Two swivel castors steady the body of a small forklift, and each hangs under a hinged arm that a spring presses to the floor. Take the castor's swivel axis as datum. The castor's 100 x 80 mm top plate is 4 mm thick and has holes for M8 x 12 screws, 80 mm apart across the truck and 60 along it. A hinge block, 25 mm square and 56 mm long across the truck, sits on the arm 110 mm behind the axis. The spring presses on the axis with 300 N, or 440 N when the castor has risen 5 mm; a post with an 11.8 mm spigot, 6 mm long, guides it. The wheel trails by 28 mm, so the spring puts up to 590 N on the tyre. After the 5 mm the post, 25 mm in diameter, meets a stop on the frame, and the tyre may then carry the castor's full rating of 250 kg, or 2450 N. Yearly need: 600.

Loads are small here, and the threads decide the thickness. An M8 x 12 screw passes the castor's 4 mm plate and has 8 mm left, so an 8 mm arm uses the whole screw and nothing stands out on top. Bending confirms it: 590 N × 28 mm = 16.5 N m on a section 92 mm wide beside the centre hole gives about 17 N/mm². On the stop the post bears at its front edge, 12.5 mm ahead of the axis, so the moment is at most 2450 N × 40.5 mm = 99 N m and the stress about 101 N/mm², under a third of the 355 N/mm² at which S355 yields.

The arm is laser-cut from S355, which welds well to the hinge block and the post, and its four holes are tapped. The front is 104 × 84 mm and covers the castor's plate. It narrows to 50 mm at the hinge, so the 56 mm block overhangs by 3 mm at each end and leaves a corner for the weld. Behind the block 4 mm of plate remains for the same reason. A 12 mm hole on the castor's axis centres the post's spigot before welding.

The part in build123d (millimetres):

```python
"""Castor arm. Carries a castor and swings about its knuckle. Origin on the castor's axis."""

from build123d import *

CASTOR_HOLES = (80, 60)
ARM_T = 8
ARM_REACH = 110
KNUCKLE = (25, 56)
SPRING_SPIGOT = (12, 6)
CUT = Mode.SUBTRACT
SIDES = (-1, 1)


def grid(dx, dy, x=0, y=0):
    return [(x + i * dx / 2, y + j * dy / 2) for i in SIDES for j in SIDES]


def shape(points):
    """A closed outline in the sketch; a third number rounds that corner."""
    area = sum(a[0] * b[1] - b[0] * a[1] for a, b in zip(points, [*points[1:], points[0]]))
    face = Face(Wire.make_polygon([p[:2] for p in (points if area > 0 else points[::-1])]))
    for x, y, *r in points:
        if r:
            face = face.fillet_2d(r[0], [face.vertices().sort_by_distance((x, y, 0))[0]])
    return face


def both_sides(half):
    """An outline completed by its mirror image across u = 0."""
    return [*half, *[(-p[0], *p[1:]) for p in half[::-1]]]


x, y = CASTOR_HOLES[0] / 2 + 12, CASTOR_HOLES[1] / 2 + 12
with BuildPart() as arm:
    with BuildSketch():
        add(shape(both_sides([(x, -y, 10), (x, y, 10), (KNUCKLE[1] / 2 - 3, 75, 20), (KNUCKLE[1] / 2 - 3, ARM_REACH + KNUCKLE[0] / 2 + 4, 3)])))
        Circle(SPRING_SPIGOT[0] / 2, mode=CUT)
        with Locations(*grid(*CASTOR_HOLES)):
            Circle(4, mode=CUT)
    extrude(amount=ARM_T)

result = arm.part
```
